- Job: the open-topped body of a small junction box on the back of a prosthetic forearm. It holds a circuit board where four leads meet.
- Seat: flat, 48.6 mm long between two end walls and 36 mm wide. Origin at its centre, x along the arm.
- Two M2 threaded inserts in the seat at (-14.5, -9) and (4, 10). Their screws, M2 x 6, also hold the board.
- Board: 38 x 31 x 1 mm, centred, with solder joints underneath. Sockets on top are 2 mm high. A 5.4 mm hole at (-6, -10) leaves room for a post under the lid's screw.
- Leads leave at y = 10.1, -0.5 and -10.4 at the +x end and at y = 8 at the other, 1 mm above the board's top.
- Each lead wears a soft grommet: neck 7.1 x 5.6 mm, inner flange 9 mm wide and 1.8 mm thick. It must hold against a tug.
- A separate lid closes the top, with one 2.2 mm tapping screw at (-6, -10).
- Body no higher than 9 mm. Indoor use, 40 a year.

Forty boxes a year don't pay for a mould, so this is sintered PA12, dyed black. The outside is 48 x 35 mm, which leaves 0.3 mm to each end wall. With 1.5 mm walls the inside is 45 x 32 mm: 0.5 mm beside the board, and 3.5 mm at each end for grommet flanges and plugs.

The board rests 2.2 mm up, on two pillars round the M2 screws and on a ledge under the three sockets, so that plugging in doesn't bend it. That leaves 1 mm over the 1.2 mm floor for solder joints. At 7.2 mm high, the box keeps 2 mm free above the sockets.

Each lead gets a notch open at the top, 6.5 mm wide and 5 mm deep. The grommet's neck is 0.6 mm larger both ways, so the closed lid squeezes it tight, and its wider flange bears on the wall's inside when the lead is pulled. The lid's screw cuts its own thread in a 1.7 mm hole in a separate post.

The model, in build123d:

```python
"""Box."""

import math
from build123d import *

END_WALL = 3.5
BOX_LENGTH = 48
BOX_WIDTH = 35
BOX_HEIGHT = 7.2
BOX_WALL = 1.5
BOX_FLOOR = 1.2
LID_SCREW = (-6, -10)
BOX_BOARD, BOX_BOARD_Z, BOX_SCREWS = (38, 31), 2.2, [(-14.5, -9), (4, 10)]
GROMMET_NECK = (6.5, 5)
BOX_SOCKETS = {"far": (14.6, 10.1, 0), "near": (14.6, -0.5, 0), "battery": (14.6, -10.4, 0), "wrist": (-14.6, 8, 180)}
CONTACT_PITCH = 1.5
WAYS = {"wrist": 4, "far": 3, "near": 3, "battery": 2, "motor": 2, "brake": 3, "switch": 5}  # contacts in each lead's plug; only the first four leads come to this box
UP = (Align.CENTER, Align.CENTER, Align.MIN)


def lead_notches(length, width=None):
    """Ways for the four leads through the ends of the box, as the faces that are cut upward."""
    return [Pos(math.copysign(length / 2, x), y) * Rectangle(2 * END_WALL + 4, width or CONTACT_PITCH * WAYS[name] + 1, mode=Mode.PRIVATE).face() for name, (x, y, _) in BOX_SOCKETS.items()]


with BuildPart() as part:
    with BuildSketch():
        RectangleRounded(BOX_LENGTH, BOX_WIDTH, 3)
    extrude(amount=BOX_HEIGHT)
    with BuildSketch(Plane.XY.offset(BOX_FLOOR)):
        RectangleRounded(BOX_LENGTH - 2 * BOX_WALL, BOX_WIDTH - 2 * BOX_WALL, 3 - BOX_WALL)
    extrude(amount=BOX_HEIGHT, mode=Mode.SUBTRACT)
    with BuildSketch(Plane.XY.offset(BOX_HEIGHT - GROMMET_NECK[1])):
        add(lead_notches(BOX_LENGTH - END_WALL, GROMMET_NECK[0]))
    extrude(amount=BOX_HEIGHT, mode=Mode.SUBTRACT)
    with Locations((BOX_BOARD[0] / 2 - 1.5, 0)):
        Box(2, BOX_WIDTH - BOX_WALL, BOX_BOARD_Z, align=UP)  # ledge under the sockets
    with Locations(*BOX_SCREWS):
        Cylinder(2.6, BOX_BOARD_Z, align=UP)
        Hole(1.25)
    with Locations(LID_SCREW):
        Cylinder(2.4, BOX_HEIGHT - 1, align=UP)
        Hole(0.85)

result = part.part
```
